Before a new cartridge is used, its inner seal has to be pierced, up to 65 mm down a nozzle cut to a 4 mm opening, and this part of a caulking gun does it. It swings half a turn on an upright 4 mm rivet under the gun's front cap, pointing forward for use and folding back beneath the gun, and friction under the rivet's head holds it in both places. From the rivet's axis the cap's front is 8.8 mm ahead; behind, ribs at 25 mm and 106 mm reach 0.4 mm lower than the cap's underside. The need is 200,000 a year.

A pointed length of wire with an eye is enough here. I form it from 2 mm S235 wire, which passes a 4 mm opening easily, and zinc plate it.

The eye is three quarters of a turn with a 4.2 mm bore, so it lies flat under the rivet's head and can be clamped there. If the wire ran straight back from it, it would foul the first rib by 0.4 mm. Two opposite bends of 10 mm radius, starting 6 mm from the eye's centre, lower it by 2.2 mm and clear the rib by 1.8 mm.

The point is 88 mm from the rivet. Beyond the bends 73 mm is straight, enough for a seal 65 mm down, and the folded wire still ends 18 mm short of the second rib's centre. The tip is chamfered to 0.8 mm across, to pierce the seal.

The model, in FreeCAD:

```python
"""Puncture wire."""

from math import cos, radians, sin

import FreeCAD as App
import Part
from FreeCAD import Vector

WIRE_D = 2
WIRE_L = 88
EYE_R = 3.1
EYE_WRAP = 270
EYE_END = 0.8
JOGGLE_AT, JOGGLE_R, JOGGLE_ANGLE, WIRE_POINT = 6, 10, 27, 0.6

run, drop = JOGGLE_R * sin(radians(JOGGLE_ANGLE)), JOGGLE_R * (1 - cos(radians(JOGGLE_ANGLE)))
eye_mid, eye_tip = radians(90 - EYE_WRAP / 2), radians(90 - EYE_WRAP)

# The eye lies flat in XY, the joggled shank in the upright plane at its top
start = Vector(0, EYE_R, 0)
eye_stop = Vector(EYE_R * cos(eye_tip), EYE_R * sin(eye_tip), 0)
eye = Part.Wire([
    Part.Arc(start, Vector(EYE_R * cos(eye_mid), EYE_R * sin(eye_mid), 0), eye_stop).toShape(),
    Part.makeLine(eye_stop, eye_stop + Vector(EYE_END * sin(eye_tip), -EYE_END * cos(eye_tip), 0)),
])

half = radians(JOGGLE_ANGLE / 2)
bulge = Vector(-JOGGLE_R * sin(half), 0, -JOGGLE_R * (1 - cos(half)))
step = Vector(-run, 0, -drop)
p1 = Vector(-JOGGLE_AT, EYE_R, 0)
p2 = p1 + step
p3 = p2 + step
shank = Part.Wire([
    Part.makeLine(start, p1),
    Part.Arc(p1, p1 + bulge, p2).toShape(),
    Part.Arc(p2, p3 - bulge, p3).toShape(),
    Part.makeLine(p3, Vector(-WIRE_L, EYE_R, -2 * drop)),
])

section = Part.Wire([Part.makeCircle(WIRE_D / 2, start, Vector(1, 0, 0))])
wire = eye.makePipeShell([section], True, False).fuse(
    shank.makePipeShell([section], True, False)
).removeSplitter().Solids[0]
ends = [e for f in wire.Faces if isinstance(f.Surface, Part.Plane) for e in f.Edges]
wire = wire.makeChamfer(WIRE_POINT, ends)

result = wire
Part.show(result)
```
